This is the front end of a linear actuator: it encloses the spindle's bearings, guides the push rod and stops it from turning. Dimensions run along z from the actuator's rear pin.

It bolts to the motor housing at z = 32.5 with four M1.6 × 30 screws at (±5.4,7.2) and (±6.2,-6.5), whose tips must reach z = 4. Half outline there (x, y, radius): (7.4,-8.2,1.6), (8.3,-1.5,4), (8.3,2,3), (6.8,4.7,3.2), (6.8,8.7,1.2).

The bearings are 12 mm outside and end, with their shim, at 42.1; they pull forward with up to 690 N. The rod is 5.57 mm, with a key 4 mm wide reaching y = 4.2, from z = 42.1 to 44.3 when retracted. It travels 12.5 mm and carries 0.25 N m.

A position strip, 5.8 × 0.6 mm, lies over the key at y = 4.75 from z = 42.2 to 57. Beyond z = 48 only 9.4 mm of width is free. 3,000 a year.

The part steps down from the case to a narrow nose, and its slot and flats rule out plain turning. It is milled from 7075.

A flange 1.5 mm thick puts the screw heads at z = 34, so that 30 mm screws end at z = 4. Behind the nose a 13.6 mm boss leaves 0.8 mm round the 12 mm bearing bore. Its 1.2 mm front wall takes the pull.

The nose is 8.6 mm wide, inside the 9.4 mm allowed, and reaches z = 58.6. Its 5.6 mm bore guides the rod with 0.03 mm of play.

The key runs in a slot 4.05 mm wide and takes the screw's torque: 0.25 N m at about 3.5 mm is 71 N. The slot ends at z = 57.1, which allows 12.8 mm of travel and stops the rod just past its 12.5. Small relief holes in the end corners let the key meet a flat face. The nose's top is flat at y = 4.75, and a 6.2 mm wide seat continues it into the boss for the strip.

The model, in FreeCAD:

```python
"""Screw housing."""

import math
import FreeCAD as App
import Part
from FreeCAD import Vector

PLAY = 0.05
LEAD_IN = 0.3
CASE_HALF, CASE_TOP = 8.3, 8.7
CASE_SIDE = [(7.4, -8.2, 1.6), (CASE_HALF, -1.5, 4), (CASE_HALF, 2, 3), (6.8, 4.7, 3.2), (6.8, CASE_TOP, 1.2)]
CASE_SECTION = CASE_SIDE + [(-x, y, r) for x, y, r in CASE_SIDE[::-1]]
CASE_SCREWS = [(s * x, y) for x, y in ((5.4, 7.2), (6.2, -6.5)) for s in (1, -1)]
CASE_END = 32.5
THRUST = (6, 12, 4.5)
FLANGE_END, BOSS_D, BOSS_END, NOSE_W, NOSE_TOP, NOSE_END = 34, 13.6, 43.3, 8.6, 4.75, 58.6
ROD_D = 5.6
KEY_W = 4
KEY_Z = (42.1, 44.3)
TRAVEL = 12.8
STRIP_W = 5.8

X = Vector(1, 0, 0)
Y = Vector(0, 1, 0)
Z = Vector(0, 0, 1)


def sketch(points, z=0):
    """A polygon; the third number rounds that corner."""
    places = [Vector(x, y, z) for x, y, r in points]
    arcs = []
    for i, p in enumerate(places):
        r = points[i][2]
        back = (places[i - 1] - p).normalize()
        ahead = (places[(i + 1) % len(places)] - p).normalize()
        half = back.getAngle(ahead) / 2
        crown = p + (back + ahead).normalize() * (r / math.sin(half) - r)
        arcs.append((p + back * (r / math.tan(half)), crown, p + ahead * (r / math.tan(half))))
    edges = []
    for arc, after in zip(arcs, arcs[1:] + arcs[:1]):
        edges.append(Part.Arc(*arc).toShape())
        edges.append(Part.LineSegment(arc[2], after[0]).toShape())
    return Part.Face(Part.Wire(edges))


def oblong(a0, a1, b0, b1, r):
    return [(a0, b0, r), (a1, b0, r), (a1, b1, r), (a0, b1, r)]


def rod(d, start, way, length):
    return Part.makeCylinder(d / 2, length, Vector(*start), way)


KEY_HALF, KEY_STOP = (KEY_W + PLAY) / 2, KEY_Z[1] + TRAVEL
SLOT_CORNERS = [(s * (KEY_HALF - 0.3), NOSE_TOP, KEY_STOP - 0.3) for s in (1, -1)]

flange = sketch(CASE_SECTION, CASE_END).extrude(Z * (FLANGE_END - CASE_END))
boss = rod(BOSS_D, (0, 0, CASE_END), Z, BOSS_END - CASE_END)
nose = [(-NOSE_W / 2, -NOSE_W / 2, 3), (NOSE_W / 2, -NOSE_W / 2, 3), (NOSE_W / 2, NOSE_TOP, 1), (-NOSE_W / 2, NOSE_TOP, 1)]
nose = sketch(nose, CASE_END).extrude(Z * (NOSE_END - CASE_END))
housing = flange.fuse(boss).fuse(nose).removeSplitter()

housing = housing.cut(rod(ROD_D, (0, 0, CASE_END), Z, 30))
housing = housing.cut(rod(THRUST[1], (0, 0, CASE_END), Z, KEY_Z[0] - CASE_END))
housing = housing.cut(Part.makeCone(THRUST[1] / 2 + LEAD_IN, THRUST[1] / 2, LEAD_IN, Vector(0, 0, CASE_END), Z))

# The position strip's seat, and the key's slot with its corners relieved
seat = sketch(oblong(-STRIP_W / 2 - 0.2, STRIP_W / 2 + 0.2, KEY_Z[0] - 0.8, KEY_STOP, 0.8))
seat.Placement = App.Placement(Vector(0, 10, 0), App.Rotation(X, 90))
housing = housing.cut(seat.extrude(Y * (NOSE_TOP - 10)))
slot = Part.makeBox(2 * KEY_HALF, NOSE_TOP - 1, KEY_STOP - KEY_Z[0] + 0.8, Vector(-KEY_HALF, 1, KEY_Z[0] - 0.8))
housing = housing.cut(slot)
for corner in SLOT_CORNERS:
    housing = housing.cut(rod(1.1, corner, Vector(0, -1, 0), NOSE_TOP - 1))
for at in CASE_SCREWS:
    housing = housing.cut(rod(1.7, (*at, CASE_END), Z, 4))

result = housing.removeSplitter()
Part.show(result)
```
